This piece turns a wound solenoid into a sealed block that stands in a corner of a valve body. Datum in mm: coil axis, and the yoke's underside at z 0.
- It encloses a coil and steel yoke filling x -5.6 to 9.3, y ±5.6, z 0 to 22.5. The bobbin's 8.3 spigot stays bare above.
- Two contacts leave toward +x at z 2.6 to 3.2. A foam gasket seals round them on a face at x 11.1.
- Walls beside it: x -6.5, y -6.5 and y 7.5.
- The body's ledge is at z -1.5. It has an 8.1 spot face down to z -2.1, and a 2.1 hole at x 8.5 down to z -3.3.
- A flat seat stands on top at z 23.5.
- The core's 4.1 foot passes out below. Above it, a 4.55 knurl reaches down to z -0.5.
- Oil mist, 50 °C, 160,000 a year.

The winding has to be closed against oil mist and located at once, so the plastic is moulded over the finished coil, yoke and contacts. PBT with 30% glass matches a job next to warm copper and keeps its size.

The block is 13.8 mm wide, which leaves 0.1 mm to each neighbour. The skin is thinnest, 0.7 to 0.8 mm, toward the body and on one flank; about 1 mm covers the yoke above and below. The face at x 11.1 is flat, for the foam to press on.

The block does not rest on the whole ledge. A round foot of 8 mm stands in the spot face and holds the rest 0.5 mm clear, so its height depends on one machined face. A 2 mm peg, 8.5 mm from the axis, stops it turning and ends 0.3 mm above its hole's bottom.

A 4.8 mm hole through the foot clears the core's foot by 0.35 mm all round, and the end of its knurl by 0.125 mm. The sides have 0.5° of draft, but the top is flat at z 23.5. With the same draft it would fall both ways from x 0, by 0.10 mm at x 11.1 and 0.06 mm toward the body, so the flat seat would stand on a ridge and could rock by 0.5° either way. The top needs no draft, because a slide that draws upward off the spigot shapes it. Its edges are left sharp, where the slide meets the rest of the mould.

CAD program (FreeCAD, mm):

```python
"""Coil jacket."""

from math import cos, radians, sin, tan

import FreeCAD as App
import Part
from FreeCAD import Vector

BODY_H = 58.6
NOTCH, LEDGE = 41, 41  # x and z of the corner that takes this block, from the valve body's own origin, as are BODY_H, PILOT and PILOT_Z
FOOT_D, FOOT_DEEP, KEY_X = 8, 0.6, 8.5  # the coil stands in a spot face on the ledge, and a peg this far from it keys it
COVER_W = 13.8
PEG_D = 2
PEG_H = 1.8
PILOT = (47.5, -0.5)
YOKE_T, YOKE_BACK, YOKE_BEND, YOKE_WINDOW, YOKE_WINDOW_H = 1.5, 7.8, 1, 5.4, 6
COIL_Z, COIL_L, COIL_D, TUBE_D = 4, 16, 11.2, 6.8
YOKE_L = COIL_Z + COIL_L + 1 + YOKE_T
BOBBIN_TOP = YOKE_L + 4
SPIGOT_D = 8.3
SKIN = 1
CONTACT, CONTACT_ROOT, CONTACT_PITCH, CONTACT_FROM, CONTACT_TO = 0.6, 1.4, 2.54, 3.8, 20  # square pins for a 2.54 mm socket
CONTACT_Z, LEAD_D, LEAD_X = COIL_Z - 0.8 - CONTACT, 0.4, 5  # a wall parts the contacts from the winding, whose leads pass it in notches
YOKE_HOLE = 4.5
CORE_FOOT = (4.1, 4.6)
PILOT_Z = LEDGE + 0.5 + SKIN
PILOT_BLOCK = (NOTCH + 0.15 - PILOT[0], BODY_H - PILOT[0], -COVER_W / 2 - PILOT[1], COVER_W / 2 - PILOT[1])
DRAFT = tan(radians(0.5))


def box(x, length, width, z, height, y=0):
    """Box from x and z up, centred on y."""
    return Part.makeBox(length, width, height, Vector(x, y - width / 2, z))


def cylinder(d, z0, z1):
    return Part.makeCylinder(d / 2, z1 - z0, Vector(0, 0, z0))


def drafted_peg(x, d, start, end):
    """Round peg that narrows downward from start to end."""
    height = start - end
    return Part.makeCone(d / 2, d / 2 - height * DRAFT, height, Vector(x, 0, start), Vector(0, 0, -1))


def block_outline(x, radius=0.6):
    """Rounded section of the block at x, which narrows both ways from x = 0 and reaches above the block's top."""
    r = radius - abs(x) * DRAFT
    y0, y1 = PILOT_BLOCK[2] + radius, PILOT_BLOCK[3] - radius
    z0, z1 = -SKIN + radius, YOKE_L + 2 * SKIN
    corners = []
    for y, z, start in ((y1, z1, 0), (y0, z1, 90), (y0, z0, 180), (y1, z0, 270)):
        angles = [radians(start + turn) for turn in (0, 45, 90)]
        corners.append([Vector(x, y + r * cos(a), z + r * sin(a)) for a in angles])
    edges = []
    for corner, following in zip(corners, corners[1:] + corners[:1]):
        edges.append(Part.Arc(*corner).toShape())
        edges.append(Part.LineSegment(corner[2], following[0]).toShape())
    return Part.Wire(edges)


def make_contact(y):
    root, tip = CONTACT_FROM + 2.8, CONTACT_TO - 0.6
    half = [(CONTACT_FROM, CONTACT_ROOT / 2), (root, CONTACT_ROOT / 2), (root + 0.4, CONTACT / 2), (tip, CONTACT / 2), (CONTACT_TO, 0.15)]
    outline = half + [(px, -py) for px, py in reversed(half)]
    points = [Vector(px, y + py, CONTACT_Z) for px, py in outline]
    return Part.Face(Part.makePolygon(points + points[:1])).extrude(Vector(0, 0, CONTACT))


CONTACTS = [way * CONTACT_PITCH / 2 for way in (-1, 1)]


def make_bobbin():
    """Bobbin between the yoke's plates, with its winding."""
    bobbin = cylinder(COIL_D, YOKE_T, YOKE_L - YOKE_T).rotated(Vector(0, 0, 0), Vector(0, 0, 1), 135)
    # lug with a slot for each contact
    lug = box(TUBE_D / 2, YOKE_BACK - YOKE_BEND - TUBE_D / 2, YOKE_WINDOW, YOKE_T, COIL_Z - YOKE_T)
    bobbin = bobbin.fuse(lug).removeSplitter()
    for y in CONTACTS:
        bobbin = bobbin.cut(box(CONTACT_FROM, YOKE_BACK, CONTACT_ROOT, CONTACT_Z, CONTACT, y))
        bobbin = bobbin.cut(box(LEAD_X - LEAD_D / 2, YOKE_BACK, 2 * LEAD_D, CONTACT_Z, COIL_Z - CONTACT_Z, y))
    return bobbin


def bent_block(x0, x1, z0, z1, radius):
    """Block as wide as the coil, with its two edges at x1 rounded."""
    block = box(x0, x1 - x0, COIL_D, z0, z1 - z0)
    bends = [e for e in block.Edges if abs(e.CenterOfMass.x - x1) < 0.001 and abs(e.CenterOfMass.y) < 0.001]
    return block.makeFillet(radius, bends)


def make_yoke():
    yoke = bent_block(-COIL_D / 2, YOKE_BACK + YOKE_T, 0, YOKE_L, YOKE_BEND + YOKE_T)
    yoke = yoke.cut(bent_block(-COIL_D, YOKE_BACK, YOKE_T, YOKE_L - YOKE_T, YOKE_BEND))
    # fork round the bobbin's neck
    r, z = TUBE_D / 2, YOKE_L - YOKE_T
    low, high = Vector(0, -r, z), Vector(0, r, z)
    gap = Part.Wire([
        Part.Arc(low, Vector(-r, 0, z), high).toShape(),
        Part.LineSegment(high, Vector(-COIL_D, r, z)).toShape(),
        Part.LineSegment(Vector(-COIL_D, r, z), Vector(-COIL_D, -r, z)).toShape(),
        Part.LineSegment(Vector(-COIL_D, -r, z), low).toShape(),
    ])
    yoke = yoke.cut(Part.Face(gap).extrude(Vector(0, 0, YOKE_T)))
    # window for the contacts
    return yoke.cut(box(COIL_D / 2, YOKE_BACK, YOKE_WINDOW, 0, YOKE_WINDOW_H))


def coil_insert():
    """Room for the bobbin, coil, yoke, core and contacts."""
    parts = [
        cylinder(SPIGOT_D, YOKE_L, BOBBIN_TOP),
        make_yoke(),
        cylinder(YOKE_HOLE + 0.3, -CORE_FOOT[1], 0),
    ]
    for y in CONTACTS:
        parts.append(make_contact(y))
        parts.append(box(LEAD_X - LEAD_D / 2, LEAD_D, LEAD_D, CONTACT_Z + CONTACT, COIL_Z - CONTACT_Z - CONTACT, y))
    return make_bobbin().multiFuse(parts)


def jacket_block():
    """Block whose top is cut flat for the seat, without the sides' draft."""
    block = Part.makeLoft([block_outline(x) for x in (PILOT_BLOCK[0], 0, PILOT_BLOCK[1])], True, True)
    return block.cut(box(-COIL_D, 3 * COIL_D, 3 * COIL_D, YOKE_L + SKIN, 2 * SKIN))


jacket = jacket_block().multiFuse([
    drafted_peg(0, FOOT_D, -SKIN / 2, LEDGE - FOOT_DEEP - PILOT_Z),
    drafted_peg(KEY_X, PEG_D, -SKIN / 2, LEDGE - PEG_H + 0.3 - PILOT_Z),
])
jacket = jacket.cut(coil_insert())

result = jacket.removeSplitter()
Part.show(result)
```
